The welded frame of a moving machine table has four lengthwise tubes, each 80 wide and 120 mm high. Crosswise members tie them together above the guide carriages and the drive. We need 720 of these a year.

Measured from the frame's underside and the member's own centre line:
- the clear gap between neighbouring tubes is 393.3 mm;
- carriage runners are welded underneath, flush with the frame's underside, and bring up to 2.6 kN to one member;
- carriage screws with 13 mm heads stand 55 mm to the side of the centre line, and are tightened from above;
- one member in each table takes the drive's thrust, up to 6.3 kN along the table, acting 163.5 mm below the frame's underside at mid-gap, through a pad 130 mm wide that is welded under the member;
- if the table runs away, a rubber buffer at the end of its travel pushes on the same pad's bracket, 97.5 mm below the frame's underside, and takes up to 430 J in 25 mm;
- a 2 mm sheet skirt hangs from some of them by one M6 screw, from below, at mid-gap;
- nothing may stand above the 120 mm tubes.

The frame is stress relieved after welding.

The drive's member is the hard case, because thrust and buffer act well below it and twist it. A flat bar on edge would turn easily, so I use a closed tube: 80 x 120 x 6 mm S235, sawn square to 393.3 mm. At 120 mm high it is flush with the frame at top and bottom.

Thrust of 6.3 kN at mid-span bends it sideways with about 11 MPa. The twist has a lever of 163.5 + 60 = 223.5 mm, so each half carries 0.7 kN·m, and the shear in the wall is about 7 MPa. The carriage load adds little.

The buffer pushes harder than the drive. If its force rises evenly, it ends at 2 x 430 / 0.025 = 34 kN. That bends the tube with about 63 MPa. The lever is 97.5 + 60 = 157.5 mm, so each half carries 2.7 kN·m, and the shear is about 27 MPa. Together they amount to about 78 MPa, a third of the yield strength of S235.

The 80 mm width leaves 8.5 mm beside the carriage screws' heads.

One M6 hole through the lower wall at mid-length does two jobs: it vents the tube, which welding closes at both ends, and it takes the skirt's screw in 6 mm of thread. Every piece has it, so all 24 in a machine are the same. The drive's pad covers the hole in its own member, so the weld there must leave a gap for the air.

CAD program (CadQuery, mm):

```python
"""Table rib. It lies along X; the origin is the middle of the tube, 60 above the frame's underside."""

import cadquery as cq

TABLE_W = 1500
TUBE_W, TUBE_H, TUBE_WALL = 80, 120, 6
BAY_W = (TABLE_W - TUBE_W) / 3


def hollow_section(plane, w, h, wall, length):
    """EN 10219 tube, half of its length to each side of the plane."""
    walls = (
        cq.Sketch()
        .rect(w, h)
        .vertices()
        .fillet(2 * wall)
    )
    bore = (
        cq.Sketch()
        .rect(w - 2 * wall, h - 2 * wall)
        .vertices()
        .fillet(wall)
    )
    outside = cq.Workplane(plane).placeSketch(walls).extrude(length / 2, both=True)
    inside = cq.Workplane(plane).placeSketch(bore).extrude(length / 2, both=True)
    return outside.cut(inside)


rib = hollow_section("YZ", TUBE_W, TUBE_H, TUBE_WALL, BAY_W - TUBE_W)

# vent, and thread for a skirt
vent = cq.Workplane("XY", origin=(0, 0, -TUBE_H / 2)).circle(6 / 2).extrude(TUBE_WALL)

result = rib.cut(vent)
```
